A drone's fin is a shaped foam core with a smooth cover on each side; this is the port cover. The fin is 470 mm high, with a chord of 660 mm at the root and 265 mm at the top, where the leading edge lies 428 mm further aft. Its section is a symmetric NACA four-digit one, 7.5% thick at the root and 10% at the top, with a trailing edge 2 mm thick. Up and aft from the root's leading edge, the neighbours are:
- the rudder's hinge line, from 2 up, 507 aft to 468 up, 605 aft; its round nose has a radius of 13 mm at the root;
- a tailplane, of the same kind of section with a chord of 370 mm, about 44 mm thick and set 3° nose down, that passes through from about 194 up, 233 aft to the rear;
- a servo cover, 109 mm square, centred about 86 up, 370 aft and square to the hinge line;
- a 20 mm tie-down tube at 58 up, 160 aft.

It flies at up to 150 km/h, in sun and rain. Three are needed yearly.

The core carries the shape, so the cover only has to be smooth, stiff between glue points and cheap to repeat in threes. I vacuum-form it from ABS, 1.2 mm thick, over a plug, and trim it on a router. White paint shields it from the sun, which makes bare ABS brittle. It ends on the fin's middle plane at the nose, where it meets the opposite cover in a thin glue line.

The rear edge stops 7 mm ahead of the hinge line and so overlaps the front of the rudder's round nose, which keeps the gap small at every angle.

The tailplane's cut-out is its own section plus 0.4 mm, open to the rear, and the tailplane is passed through it from the side. About 55 mm of cover stays ahead of it and keeps upper and lower parts in one piece.

The servo's opening is 113 mm square with 12 mm corners, 2 mm clear of the cover all round. The tube's hole leaves a glue line.

The model, in FreeCAD:

```python
"""Port fin skin. From the root's leading edge, x points up, y aft and z to starboard, so this skin lies on the -z side."""

import math

import FreeCAD as App
import Part
from FreeCAD import Vector

BOND = 0.15  # glue line
SEAM = 0.09  # half the glue line where trimmed skins butt
CORE_R = 10.5  # inside corners of routed foam
SKIN = 1.2
EDGE = 1  # half the thickness of a trailing edge
TAIL_Y = 2478
TAIL_Z = 738
TAIL_HALF = 585
TAIL_INCIDENCE = -3  # about the elevator's hinge; it trims the full payload in the nose and the high thrust line
TAIL = ((-TAIL_HALF, 92, 245, 0.12), (0, 0, 370, 0.12), (TAIL_HALF, 92, 245, 0.12))
FIN_Y = 2245
FIN_Z = 530
FIN_HEIGHT = 470
FIN = ((0, 0, 660, 0.075), (FIN_HEIGHT, 428, 265, 0.1))
FIN_EYE = (58, 160)  # a tube through the fin, for a tie-down rope


class Control:
    def __init__(self, panel, root, tip, slots):
        self.panel, self.root, self.tip, self.slots = panel, root, tip, slots


END_GAP = 2
ELEVATOR = Control(TAIL, (38, 272), (TAIL_HALF - END_GAP, 272), (74,))
RUDDER = Control(FIN, (END_GAP, 507), (FIN_HEIGHT - END_GAP, 605), (85,))
SHROUD = 7
SERVO_T = 26
LINK = 135
COVER = 110
COVER_MID = (-31, -17)
COVER_T = 2
SERVO_FRAME = 9
CONDUIT = (20, 1.5)
CUT = 100  # reach of the cutouts to each side of the chord plane


def station(panel, x):
    """Leading edge, chord, thickness and the leading edge's sweep at x along the span."""
    k = min(max(sum(s[0] <= x for s in panel), 1), len(panel) - 1)
    (x0, e0, c0, t0), (x1, e1, c1, t1) = panel[k - 1:k + 1]
    f = (x - x0) / (x1 - x0)
    return e0 + (e1 - e0) * f, c0 + (c1 - c0) * f, c0 * t0 + (c1 * t1 - c0 * t0) * f, (e1 - e0) / (x1 - x0)


def half_thickness(u):
    """NACA four-digit thickness, at the square root u of the share of the chord."""
    return 5 * (0.2969 * u - 0.126 * u ** 2 - 0.3516 * u ** 4 + 0.2843 * u ** 6 - 0.1036 * u ** 8)


def foil(panel, x, u, inset=0.0):
    """A point of the section at x: u runs from -1 at the lower trailing edge over 0 at the nose to 1 at the upper one."""
    edge, chord, thick, sweep = station(panel, x)

    def outer(u):
        s = u * u
        return edge + s * chord, (thick * half_thickness(abs(u)) + EDGE * s) * math.copysign(1, u)

    (y, z), (ya, za), (yb, zb) = outer(u), outer(u - 1e-5), outer(u + 1e-5)
    step = math.hypot(yb - ya, zb - za)
    ny, nz = (za - zb) / step, (yb - ya) / step
    depth = inset * math.hypot(1, ny * sweep)
    return Vector(x, y - depth * ny, z - depth * nz)


def surface_z(panel, x, y, side):
    edge, chord, *_ = station(panel, x)
    return foil(panel, x, side * math.sqrt((y - edge) / chord)).z


def foil_curve(panel, x, start, end, inset=0.0, count=28):
    points = [foil(panel, x, start + (end - start) * k / count, inset) for k in range(count + 1)]
    curve = Part.BSplineCurve()
    curve.interpolate(Points=points, Parameters=[float(k) for k in range(count + 1)])
    return curve


def on_chord(panel, x, inset, outside, inside, level=0.0):
    """The u between the two given at which the inset section crosses a level."""
    for _ in range(40):
        mid = (outside + inside) / 2
        outside, inside = (outside, mid) if (foil(panel, x, mid, inset).z - level) * inside > 0 else (mid, inside)
    return inside


def skin_blank(panel, side, outer=0.0, inner=SKIN):
    """One side's skin, from the chord plane at the nose back to that plane at the trailing edge."""
    rings = []
    for x in (panel[0][0] + SEAM, panel[-1][0] - SEAM):
        out, inn = (foil_curve(panel, x, *(on_chord(panel, x, d, end * side, 0.5 * side, side * SEAM) for end in (-0.1, 1.1)), d) for d in (outer, inner))
        rings.append(Part.Wire([
            out.toShape(),
            Part.LineSegment(out.EndPoint, inn.EndPoint).toShape(),
            inn.toShape(),
            Part.LineSegment(inn.StartPoint, out.StartPoint).toShape(),
        ]))
    return Part.makeLoft(rings, True, True)


def rake(control):
    return math.atan2(control.tip[1] - control.root[1], control.tip[0] - control.root[0])


AT_TAIL = App.Placement(Vector(0, TAIL_Y, TAIL_Z), App.Rotation()) * App.Placement(
    Vector(0, 0, 0), App.Rotation(Vector(1, 0, 0), -TAIL_INCIDENCE), Vector(0, ELEVATOR.root[1], 0))
AT_FIN = App.Placement(Vector(0, FIN_Y, FIN_Z), App.Rotation(Vector(0, 1, 0), -90))


def hinge_place(control):
    """x along the hinge line from the control's root, y to its trailing edge."""
    return App.Placement(Vector(*control.root, 0), App.Rotation(Vector(0, 0, 1), math.degrees(rake(control))))


def servo_place(control, face):
    """The servo lies one link ahead of the horn, tilted so that its cover is flush with the skin."""
    hinge = hinge_place(control)
    edges = []
    for y in (COVER_MID[1] - COVER / 2 + 12 - LINK, COVER_MID[1] + COVER / 2 - 12 - LINK):
        spot = hinge.multVec(Vector(control.slots[0] + COVER_MID[0], y, 0))
        edges.append(hinge.inverse().multVec(Vector(spot.x, spot.y, surface_z(control.panel, spot.x, spot.y, face))))
    tilt = math.atan2(edges[1].z - edges[0].z, edges[1].y - edges[0].y)
    rise = edges[0].z + (-LINK - edges[0].y) * math.tan(tilt) - face * (SERVO_T / 2 + COVER_T)
    return hinge * App.Placement(
        Vector(control.slots[0], -math.sqrt(LINK ** 2 - rise ** 2), rise), App.Rotation(Vector(1, 0, 0), math.degrees(tilt)))


def bay(control, face):
    """Where a servo's cover lies in the plan of the fin."""
    middle = servo_place(control, face).multVec(Vector(*COVER_MID, face * (SERVO_T - SERVO_FRAME) / 2))
    return App.Placement(Vector(middle.x, middle.y, 0), App.Rotation(Vector(0, 0, 1), math.degrees(rake(control))))


def whole_span(control, ahead):
    """All that lies aft of a line `ahead` of the hinge line, from end to end of the panel."""
    start, end = control.panel[0][0] - 30, control.panel[-1][0] + 30
    slope = math.tan(rake(control))
    line = [(x, control.root[1] + (x - control.root[0]) * slope - ahead / math.cos(rake(control))) for x in (start, end)]
    corners = [Vector(x, y, -CUT) for x, y in (*line, (end, 900), (start, 900))]
    return Part.Face(Part.makePolygon(corners + corners[:1])).extrude(Vector(0, 0, 2 * CUT))


def tailplane_slot(clearance):
    """The tailplane's section in the plan of the fin, open to the rear."""
    end = math.sqrt((ELEVATOR.root[1] - SHROUD) / TAIL[1][2])
    place = AT_FIN.inverse() * AT_TAIL
    points = [place.multVec(foil(TAIL, 0, end * (k / 20 - 1), -clearance)) for k in range(41)]
    points = [Vector(p.x, p.y, -CUT) for p in points]
    nose = Part.BSplineCurve()
    nose.interpolate(points)
    first, last = points[0], points[-1]
    rear = Part.makePolygon([last, Vector(last.x, 800, -CUT), Vector(first.x, 800, -CUT), first])
    return Part.Face(Part.Wire([nose.toShape()] + rear.Edges)).extrude(Vector(0, 0, 2 * CUT))


def cover_opening(control, face):
    size = COVER + 3
    opening = Part.makeBox(size, size, 2 * CUT, Vector(-size / 2, -size / 2, -CUT))
    upright = [e for e in opening.Edges if e.BoundBox.ZLength > CUT]
    opening = opening.makeFillet(CORE_R + 1.5, upright)
    return opening.transformed(bay(control, face).toMatrix())


def fin_skin_cutouts(face):
    eye = Part.makeCylinder(CONDUIT[0] / 2 + BOND, 2 * CUT, Vector(*FIN_EYE, -CUT))
    return [whole_span(RUDDER, SHROUD), tailplane_slot(0.4), eye, cover_opening(RUDDER, face)]


result = skin_blank(FIN, -1)
for scrap in fin_skin_cutouts(-1):
    result = result.cut(scrap)

Part.show(result)
```
